An operator's control box stands beside a grinding machine on an upright post. The post is yours.

It rises from the top of a 100 x 100 mm steel foot plate, to which it is welded. At 492 mm above the plate it meets the underside of the box's flange. A socket tube hangs from that flange, 100 mm long with a bore of 76.9 mm, and slips over the post. Two M8 screws in the socket's rear wall, 22 and 78 mm below the flange, reach 6 mm into its bore; they must keep the box from lifting and turning.

The machine's table passes 68 mm from the post's axis. Someone pushing hard on the top row of buttons gives 200 N, 757 mm above the foot. It stands in coolant mist. We build 120 machines a year.

Standard tube of 76.1 x 4 mm fits the socket with 0.8 mm to spare on the diameter, enough for painted surfaces to slide together if the tube is true to size. Such tube may be 1% over, or 76.9 mm, which leaves no gap, so each length is gauged before painting: 76.4 mm at most over its top 100 mm. So the post is a sawn length of 492 mm, drilled, welded to its foot and painted. It keeps 30 mm clear of the table.

The worst bending is at the foot: 200 N x 757 mm = 151 N m on a section of 15 500 mm³, or about 10 MPa. The tube is stiffer than strength asks: it gives only about 0.2 mm at the top row. That alone would not make the box stand steady under the hand, for the two rear screws leave the 0.8 mm of play in the socket. Over the socket's 100 mm that would let the top row rock by 2 to 3 mm. So the socket's designer is asked for a third screw: an M8 x 10 set screw in its front wall, 50 mm below the flange, that presses the post against the rear wall. A push on the top row tips the socket about its lower edge, 365 mm below that row and 50 mm below the screw, so the screw must press with 200 N x 365 / 50 = 1460 N to keep the play shut. Tightened to 4 N m, it gives about 2500 N. The post's front wall stays undrilled, for the screw to bear on.

Two 8.2 mm holes in the rear wall, 414 and 470 mm above the foot, take the ends of the socket's screws. The screws go right through the 4 mm wall and so lock height and direction by shape, where friction alone could slip.

The model, in OpenSCAD:

```openscad
// Pendant post. z is the height above the floor, with the foot plate's top at 768; +y is the rear.

$fn = 96;
eps = 0.01;

CABINET_Z = [760, 1630];
POST_D = 76.1;
POST_FOOT_T = 8;
SOCKET_TUBE = [88.9, 6, 100];
PENDANT_Z = [1268, 1568];
POST_TOP = PENDANT_Z[0] - POST_FOOT_T;
POST_SCREWS_Z = [POST_TOP - SOCKET_TUBE[2] + 22, POST_TOP - 22];

module ring(inner, outer, ends) {
    height = ends[1] - ends[0];
    translate([0, 0, ends[0]])
        difference() {
            cylinder(d = outer, h = height);
            translate([0, 0, -eps])
                cylinder(d = inner, h = height + 2 * eps);
        }
}

difference() {
    ring(POST_D - 8, POST_D, [CABINET_Z[0] + POST_FOOT_T, POST_TOP]);
    for (z = POST_SCREWS_Z)
        translate([0, 0, z])
            rotate([-90, 0, 0])
                cylinder(d = 8.2, h = POST_D);
}
```
